A welding robot's lower arm links shoulder and elbow, and hides the cables between them. Both reducers stand on the same side of it.

1. Datum: the shoulder axis, in the plane of the two output faces. The elbow axis is parallel, 395 up.
2. Shoulder output: spigot 97, twelve M5 on a 72 circle, cable tube hole 50. Elbow output: spigot 76, twelve M4 on a 57 circle, hole 40. Each spigot enters 2.5. A 4 mm pin stands 5 out of each output, on its screw circle, 15 degrees from forward toward up. The cable tubes have flanges, 55 and 45 across and 1.9 thick, that lie between output and arm.
3. Fixed rims, 164 and 138 across, end 3.5 behind the output faces. Each has its zero mark at the rear.
4. Each joint's stop hangs on two pins in the arm: 10 mm, 14 apart at radius 66, 32.5 degrees from forward toward up; and 8 mm, 12 apart at radius 51, at 50 degrees. The stops' buffers swell beside them when crushed.
5. Torque peaks at 380 N m at the shoulder and 150 at the elbow.
6. Spatter lands on it. 300 a year are needed.
7. The cables carry 325 V, so the arm has its own earth wire, on an M4 screw inside the shoulder hub.

Since both outputs lie in one plane, both hubs can be machined in one set-up, which keeps the axes parallel. The arm itself is a hollow sand casting in A356, with one core and 5 mm walls.

At the waist it is about 120 deep and 93 thick. As a box it has 4.19 million mm⁴, so 380 N m gives 380,000 x 60 / 4.19 million = 5.4 MPa. The section is there for stiffness and for the cables.

The output screws must go in from inside. Hand holes of 84 and 66 mm in the outer face, opposite the hubs, let a driver in and are closed by flush covers. Each hub wall is 10 thick.

Bosses stand in the hollow round the stop pins, so that a pin sits about 30 deep instead of only in the wall. Beside them, pockets 6 deep in the hub's face give a crushed buffer somewhere to go.

The model, in CadQuery:

```python
"""Lower arm. x is forward, z is up.

The origin lies on the shoulder axis, but 102 from the brief's datum: the output faces are at y = -102, and the arm stands on their far side.
Axis 2 is the shoulder, axis 3 the elbow. A dog is the stop that hangs on the arm's pins.
"""

import math
import cadquery as cq

ARM_LONG = 395  # axis 2 to axis 3
DRAFT = 1.5  # degrees, on all castings
WALL = 6  # for the bosses round the stop pins; the arm's own wall is ARM_WALL
LEAD = 0.5  # lead-in chamfer
SLIP = 0.04  # play of a pilot, on the diameter
PRESS = 0.02
PITCH = {3: 0.5, 4: 0.7, 5: 0.8, 6: 1, 8: 1.25, 10: 1.5}
CLEAR = {3: 3.4, 4: 4.5, 5: 5.5, 6: 6.6}
COVER = 3
COVER_GAP = 0.4
COVER_RIM = 12
DOWEL, DOWEL_LONG = 4, 10
DOWEL_ANGLE = 15  # between two screws of an output
MARK, MARK_DEEP = 5, 2  # zero marks: a half-round notch on each side of every joint's seam
HOLLOW_32 = dict(od=147, flange=11, pcd=132, high=25, out_d=97, out_pcd=72, out_count=12, out_screw=5)
HOLLOW_25 = dict(od=115, flange=9, pcd=102, high=21, out_d=76, out_pcd=57, out_count=12, out_screw=4)
REDUCER = {2: HOLLOW_32, 3: HOLLOW_25}
PILOT = 2.5
HUB_WALL, HUB_SPOT = 10, 2  # a link's wall on an output, and the depth of the seat of its screws
HUB = {2: dict(hole=50, seat=84), 3: dict(hole=40, seat=67)}  # cable hole, seat of the screws
TUBE_FLANGE = (2.5, 2)  # width and thickness; it is shut in between link and output
STOP = {2: dict(at=32.5, dog=25, pin=10, apart=14), 3: dict(at=50, dog=26, pin=8, apart=12)}  # degrees: the dog's place on the lower arm, its length; the dog's two pins
STOP_PIN_LONG = 40
STOP_GAP = 0.5
BULGE, BULGE_RIM, BULGE_DEEP, BULGE_CORNER = (7, 31), (4.5, 3), 6, 5.2  # room in the lower arm for a crushed arc to swell: degrees from the dog; inside and outside
ARM_EARTH_AT = 225
COLLAR_FLOOR = 12
SHOULDER_FACE = -65  # where the motor housing seats
ARM_ROWS = [(0, 84, -232, -101, 2.7, 3.4), (50, 75, -232, -112, 2.7, 3.3), (100, 65, -235, -125, 2.7, 3.2), (200, 60, -237, -130, 2.7, 3.2),
            (290, 60, -232, -128, 2.7, 3.2), (345, 64, -227, -116, 2.6, 3.3), (ARM_LONG, 67, -222, -101, 2.5, 3.4)]
ARM_PARTING, ARM_WALL = -142, 5
ARM_FACE = -99.5  # toward the reducers
ARM_NECK = {2: 76, 3: 63}
ARM_OUTSIDE = [(-100, -220), (60, -220), (160, -224), (260, -222), (345, -214)]  # its flat, bowed outer face
ARM_TOP_SLOPE = 6
HAND_HOLE = {2: 84, 3: 66}
HAND_LEDGE = 9
ELBOW_FACE = -69
OUT = {  # z looks along -y, from the reducer into the arm
    2: cq.Workplane("XZ", origin=(0, SHOULDER_FACE - COLLAR_FLOOR, 0)),
    3: cq.Workplane("XZ", origin=(0, ELBOW_FACE - COLLAR_FLOOR, ARM_LONG)),
}
ARM_TOP_SIDE = ARM_OUTSIDE[-1][1] + (ARM_LONG - ARM_OUTSIDE[-1][0]) * math.tan(math.radians(ARM_TOP_SLOPE))
HAND_PLACE = {
    2: cq.Workplane("XZ", origin=(0, ARM_OUTSIDE[0][1], 0)),
    3: cq.Workplane("XZ", origin=(0, ARM_TOP_SIDE, ARM_LONG)).transformed(rotate=(-ARM_TOP_SLOPE, 0, 0)),
}
DOG_PLACE = {k: OUT[k].workplane(offset=REDUCER[k]["flange"] + STOP_GAP).transformed(rotate=(0, 0, stop["at"])) for k, stop in STOP.items()}
DOG_PINS = {k: [(REDUCER[k]["pcd"] / 2, side * stop["apart"] / 2) for side in (-1, 1)] for k, stop in STOP.items()}
ARM_EARTH = 4
HAND_SCREW, HAND_SCREW_LONG = 3, 8


def polar(radius, angle):
    return radius * math.cos(math.radians(angle)), radius * math.sin(math.radians(angle))


def arc_band(place, inner, outer, start, end, deep, corner):
    """A piece of a ring, between two radii and two angles."""
    middle = (start + end) / 2
    return (
        place.moveTo(*polar(inner, start))
        .threePointArc(polar(inner, middle), polar(inner, end))
        .lineTo(*polar(outer, end))
        .threePointArc(polar(outer, middle), polar(outer, start))
        .close()
        .extrude(deep)
        .edges("|Y")
        .fillet(corner)
    )


def output_hub(body, axis):
    """A link's seat on a hollow reducer: pilot, seat of the cable tube, screws with their spot face, dowel, and what a stop needs."""
    r, hub, stop = REDUCER[axis], HUB[axis], STOP[axis]
    face = OUT[axis].workplane(offset=r["high"])
    mouth = OUT[axis].workplane(offset=r["high"] - PILOT)
    pilot = (r["out_d"] + SLIP) / 2

    body = (
        body.cut(mouth.circle(pilot).extrude(PILOT))
        .cut(cq.Workplane(obj=cq.Solid.makeCone(pilot + LEAD, pilot, LEAD, mouth.plane.origin, mouth.plane.zDir)))
        .cut(face.circle(hub["hole"] / 2).extrude(HUB_WALL))
        .cut(face.circle(hub["hole"] / 2 + TUBE_FLANGE[0] + 0.1).extrude(TUBE_FLANGE[1]))
        .cut(face.workplane(offset=HUB_WALL).circle(hub["seat"] / 2).extrude(HUB_SPOT + 3))
        .cut(face.polarArray(r["out_pcd"] / 2, 0, 360, r["out_count"]).circle(CLEAR[r["out_screw"]] / 2).extrude(HUB_WALL))
        .cut(face.moveTo(*polar(r["out_pcd"] / 2, DOWEL_ANGLE)).circle((DOWEL + PRESS) / 2).extrude(DOWEL_LONG / 2 + 2))
    )

    # zero mark
    body = body.cut(mouth.workplane(offset=-1).moveTo(0.5 - ARM_NECK[axis], 0).circle(MARK / 2).extrude(MARK_DEEP + 1))

    # stop pins, and on each side of the dog the room for a crushed arc
    body = body.cut(DOG_PLACE[axis].pushPoints(DOG_PINS[axis]).circle((stop["pin"] - PRESS) / 2).extrude(STOP_PIN_LONG + 1))
    for side in (-1, 1):
        start, end = sorted(stop["at"] + side * (stop["dog"] / 2 + angle) for angle in BULGE)
        body = body.cut(arc_band(mouth, r["out_d"] / 2 + BULGE_RIM[0], r["od"] / 2 - BULGE_RIM[1], start, end, BULGE_DEEP, BULGE_CORNER))
    return body


def stop_boss(axis):
    """Left standing in a link's hollow, round the dog's pins."""
    wide = STOP[axis]["pin"] + 2 * WALL + 2
    return (
        DOG_PLACE[axis]
        .center(REDUCER[axis]["pcd"] / 2, 0)
        .rect(wide, wide + STOP[axis]["apart"])
        .extrude(STOP_PIN_LONG + WALL + 1)
        .edges("|Y")
        .fillet(wide / 2 - 1)
    )


def cover_seat(body, axis):
    """The recess of a flush cover, with its threads."""
    floor = HAND_PLACE[axis].workplane(offset=-COVER)
    hole = HAND_HOLE[axis]
    # drilled four pitches past the screws' tips
    deep = HAND_SCREW_LONG + 4 * PITCH[HAND_SCREW] - COVER
    return (
        body.cut(floor.circle(hole / 2 + HAND_LEDGE + COVER_GAP).extrude(COVER + 3))
        .cut(floor.polarArray((hole + HAND_LEDGE - 1) / 2, 45, 360, 4).circle(HAND_SCREW / 2).extrude(-deep))
    )


def section(z, half, outer, inner, full_out, full_in):
    """The lower arm across its length: two superellipses that lean in from the parting."""
    edges = []
    for high, power in ((inner - ARM_PARTING, full_in), (outer - ARM_PARTING, full_out)):
        lean = min(math.tan(math.radians(2 * DRAFT)) * abs(high), 0.6 * half)
        turns = [k * math.pi / 400 for k in range(401)]
        rise = [abs(math.sin(t)) ** (2 / power) if 0 < k < 400 else 0 for k, t in enumerate(turns)]
        fine = [cq.Vector((half - lean * r) * math.copysign(abs(math.cos(t)) ** (2 / power), math.cos(t)), ARM_PARTING + high * r, z) for t, r in zip(turns, rise)]
        run = [0]
        for a, b in zip(fine, fine[1:]):
            run.append(run[-1] + (b - a).Length)
        points, i = [fine[0]], 0
        for k in range(1, 12):
            s = run[-1] * k / 12
            while run[i + 1] <= s:
                i += 1
            points.append(fine[i] + (fine[i + 1] - fine[i]) * ((s - run[i]) / (run[i + 1] - run[i])))
        points.append(fine[-1])
        ways = [cq.Vector(-lean, way * high, 0).normalized() * (run[-1] / 12) for way in (1, -1)]
        edges.append(cq.Edge.makeSpline(points, tangents=ways, parameters=list(range(13)), scale=False))
    return cq.Wire.assembleEdges(edges)


def even(rows, count=36):
    """Rows at even steps, on curves that pass through the given ones and never overshoot them."""
    steps = [math.hypot(b[0] - a[0], max(abs(v - u) for u, v in zip(a[1:4], b[1:4]))) for a, b in zip(rows, rows[1:])]
    rates = [[(v - u) / h for u, v in zip(a, b)] for a, b, h in zip(rows, rows[1:], steps)]
    slopes = [rates[0], *([2 * p * q / (p + q) if p * q > 0 else 0 for p, q in zip(a, b)] for a, b in zip(rates, rates[1:])), rates[-1]]
    out = []
    for i in range(count):
        s, k = i * sum(steps) / (count - 1), 0
        while k < len(steps) - 1 and s > steps[k]:
            s, k = s - steps[k], k + 1
        t, h = s / steps[k], steps[k]
        out.append([(1 + 2 * t) * (1 - t) ** 2 * a + t * (1 - t) ** 2 * h * p + t * t * (3 - 2 * t) * b + t * t * (t - 1) * h * q
                    for a, b, p, q in zip(rows[k], rows[k + 1], slopes[k], slopes[k + 1])])
    return out


def dome(row, way):
    """Rows that close a head of the lower arm as if its section were turned about the joint's axis."""
    z, half, outer, inner, full_out, full_in = row
    rows = []
    for width in (0.12, 0.25, 0.4, 0.55, 0.7, 0.85, 0.95):
        out = math.sqrt(1 - width * width)
        sides = [ARM_PARTING + (y - ARM_PARTING) * (1 - out ** n) ** (1 / n) for y, n in ((outer, full_out), (inner, full_in))]
        rows.append((z + way * half * out, half * width, *sides, *(2.2 + (n - 2.2) * width for n in (full_out, full_in))))
    return rows[::-way]


def arm_loft(wall):
    rows = [(z, half - wall, outer + wall, inner - wall, *full) for z, half, outer, inner, *full in ARM_ROWS]
    slope = math.tan(math.radians(ARM_TOP_SLOPE))
    bow = [(y + wall, z) for z, y in ARM_OUTSIDE]
    top = (bow[-1][0] + 150 * slope, bow[-1][1] + 150)
    body = cq.Solid.makeLoft([section(*row) for row in even([*dome(rows[0], -1), *rows, *dome(rows[-1], 1)])])
    outside = (
        cq.Workplane("YZ")
        .moveTo(*bow[0])
        .lineTo(*bow[1])
        .spline(bow[2:], tangents=[(0, 1), (slope, 1)], includeCurrent=True)
        .lineTo(*top)
        .lineTo(-300, top[1])
        .lineTo(-300, bow[0][1])
        .close()
        .extrude(100, both=True)
    )
    return cq.Workplane(obj=body).cut(outside)


def arm_body():
    body = arm_loft(0)
    low = ARM_PARTING + 5
    high = ARM_FACE - low
    for axis, radius in ARM_NECK.items():
        neck = cq.Solid.makeCone(
            radius, radius - high * math.tan(math.radians(DRAFT)), high,
            cq.Vector(0, low, OUT[axis].plane.origin.z), cq.Vector(0, 1, 0),
        )
        body = body.union(cq.Workplane(obj=neck))
    return body


def arm_room():
    floor = ARM_FACE - PILOT - HUB_WALL - HUB_SPOT
    room = arm_loft(ARM_WALL).cut(cq.Workplane("XY").box(200, -floor, 600, centered=False).translate((-100, floor, -100)))
    for axis, hole in HAND_HOLE.items():
        rim = HAND_PLACE[axis].workplane(offset=-COVER_RIM).circle(hole / 2 + HAND_LEDGE + 2).extrude(COVER_RIM + 5)
        hand = (
            cq.Workplane("XZ", origin=HAND_PLACE[axis].plane.origin.toTuple())
            .workplane(offset=-COVER_RIM - 8)
            .circle(hole / 2)
            .extrude(COVER_RIM + 14)
        )
        hub = (
            cq.Workplane("XZ", origin=(0, floor, OUT[axis].plane.origin.z))
            .circle(HUB[axis]["seat"] / 2 + 3)
            .extrude(floor - ARM_PARTING)
        )
        room = room.cut(rim).union(hand).union(hub).cut(stop_boss(axis))
    return room


arm = arm_body().cut(arm_room())
for axis in (2, 3):
    arm = output_hub(arm, axis)
    arm = cover_seat(arm, axis)
arm = arm.cut(
    OUT[2]
    .workplane(offset=HOLLOW_32["high"])
    .moveTo(*polar(HOLLOW_32["out_pcd"] / 2, ARM_EARTH_AT))
    .circle(ARM_EARTH / 2)
    .extrude(HUB_WALL)
)

result = arm
```
